- Connects the ball nut of a vertical lift, inside a hollow mast, to the carriage that runs outside.
- Datum: screw axis, on top of the nut's flange; x across, y toward the carriage, z up.
- Nut: 24 mm body, 30 high, above a flange with four M4 screws on a 32 mm circle, at 45°.
- Carriage face: y = 54. Two M4 screws enter from it at x = 11, z = 7 and 23.
- Way out: a 10 mm wide slot centred at x = 11, through a wall from y = 24 to 30. Outside it, brush bristles reach across from the low-x side.
- Room inside: x = ±26 up to y = ±18, then ±18.
- Rubber stops, 10 mm wide, land on top at x = ±16.5, y = 0.
- A 6 mm switch magnet sits on top at (12, 34.5).
- Force: 400 N at most, up or down.
- Yearly need: 30.

The piece has to wrap the nut and reach out through a narrow slot. I mill it in one piece from 6061 plate, so there is no joint to work loose, and anodise it.

The body is 40 × 32 mm and 30 mm high, as tall as the nut, with a 24.2 mm bore. Its top gives the rubber stops a flat landing on both sides.

An 8 mm tongue passes the 10 mm slot with 1 mm to spare on each side. At the carriage, 400 N × 54 mm bends it with 21.6 N m. Because the tongue is 30 mm high, the stress is only about 20 MPa even at the screw holes.

The tongue's upper and lower ends are chamfered on the side the bristles come from, so they part as it travels. The body's corners have 6.5 mm radii, which a stout cutter can follow.

The model, in build123d:

```python
"""Nut bracket."""

import math
from collections import namedtuple
from build123d import *

Y = Vector(0, 1, 0)
Z = Vector(0, 0, 1)
ON = (Align.CENTER, Align.CENTER, Align.MIN)
PITCH = {3: 0.5, 4: 0.7, 5: 0.8, 6: 1, 8: 1.25, 10: 1.5, 12: 1.75, 16: 2}
LEAD_IN = 0.5
SECTION = 60
SLOT_U = 11
TONGUE = 8
TONGUE_CHAMFER = 2
NUT_BRACKET_H = 30
NUT_PCD = 32
NUT_D = 24
TONGUE_SCREW_Z = (7, 23)
Guide = namedtuple("Guide", "width high length pitch screw head sink top gap block_w block_l steel_l holes_x holes_y deep")
LIFT_GUIDE = Guide(15, 12.5, 520, 60, 4, 7.5, 5.3, 24, 4.5, 34, 56.8, 39.8, 26, 26, 6)
CARRIAGE_Y = SECTION / 2 + LIFT_GUIDE.top
Drilled = namedtuple("Drilled", "at along d depth tap thread ream sink floor", defaults=(0, 0, 0, 0, False))


def tapped(at, along, size, depth, blind=True):
    return Drilled(Vector(at), along, round(size - PITCH[size], 2), depth + (3 * PITCH[size] if blind else 0), size, depth)


def polar(r, angle):
    return r * math.cos(math.radians(angle)), r * math.sin(math.radians(angle))


def bolt_circle(d):
    return [polar(d / 2, 45 + 90 * k) for k in range(4)]


def on(point, z=Z, x=None):
    """The place at a point whose own z, and if given x, lie along these ways."""
    return Location(Plane(origin=point, x_dir=x, z_dir=z))


NUT_BRACKET_HOLES = ([tapped((*p, 0), Z, 4, 12) for p in bolt_circle(NUT_PCD)]
                     + [tapped((SLOT_U, CARRIAGE_Y, z), -Y, 4, 10) for z in TONGUE_SCREW_Z])


def drill(holes):
    """Cuts the holes in the piece that is being built."""
    for h in {h[2:]: h for h in holes}.values():
        with Locations(*[on(like.at, like.along) for like in holes if like[2:] == h[2:]]):
            Cylinder(h.d / 2, h.depth, align=ON, mode=Mode.SUBTRACT)
            if h.tap:
                Cylinder(h.tap / 2, h.thread, align=ON, mode=Mode.SUBTRACT)
            if h.sink:
                Cone(h.sink / 2, 0, h.sink / 2, align=ON, mode=Mode.SUBTRACT)


def rounds(*steps, mode=Mode.ADD):
    """Adds or cuts cylinders along z: (diameter, from, to)."""
    for d, low, high in steps:
        with Locations((0, 0, low)):
            Cylinder(d / 2, high - low, align=ON, mode=mode)


def bore(d, low, high, *mouths):
    """Cuts a bore along z, with a lead-in at these of its ends."""
    rounds((d, low, high), mode=Mode.SUBTRACT)
    for z in mouths:
        with Locations(on((0, 0, z), Z if z == low else -Z)):
            Cone(d / 2 + LEAD_IN, d / 2 - LEAD_IN, 2 * LEAD_IN, align=ON, mode=Mode.SUBTRACT)


NUT_SEAT = NUT_D + 0.2
TONGUE_EDGE_U, TONGUE_EDGE_V = SLOT_U - TONGUE / 2, (26, CARRIAGE_Y + 8)


def nut_bracket_outline():
    left, right = SLOT_U - TONGUE / 2, SLOT_U + TONGUE / 2
    with BuildSketch() as outline:
        Polygon((-20, -16), (20, -16), (20, 7), (right, 17), (right, CARRIAGE_Y), (left, CARRIAGE_Y), (left, 16), (-20, 16), align=None)
        fillet(outline.vertices().filter_by_position(Axis.Y, -20, 20), 6.5)
    return outline.sketch


with BuildPart() as bracket:
    extrude(nut_bracket_outline(), NUT_BRACKET_H)
    bore(NUT_SEAT, 0, NUT_BRACKET_H, 0)
    for z, inward in ((0, Z), (NUT_BRACKET_H, -Z)):  # chamfers that part the bristles
        with BuildSketch(Plane((TONGUE_EDGE_U - 1, sum(TONGUE_EDGE_V) / 2, z), Y, inward)):
            SlotCenterToCenter(TONGUE_EDGE_V[1] - TONGUE_EDGE_V[0], 2 * TONGUE_CHAMFER + 2)
        extrude(amount=TONGUE_CHAMFER + 0.5, taper=45, mode=Mode.SUBTRACT)
    drill(NUT_BRACKET_HOLES)

result = bracket.part
```
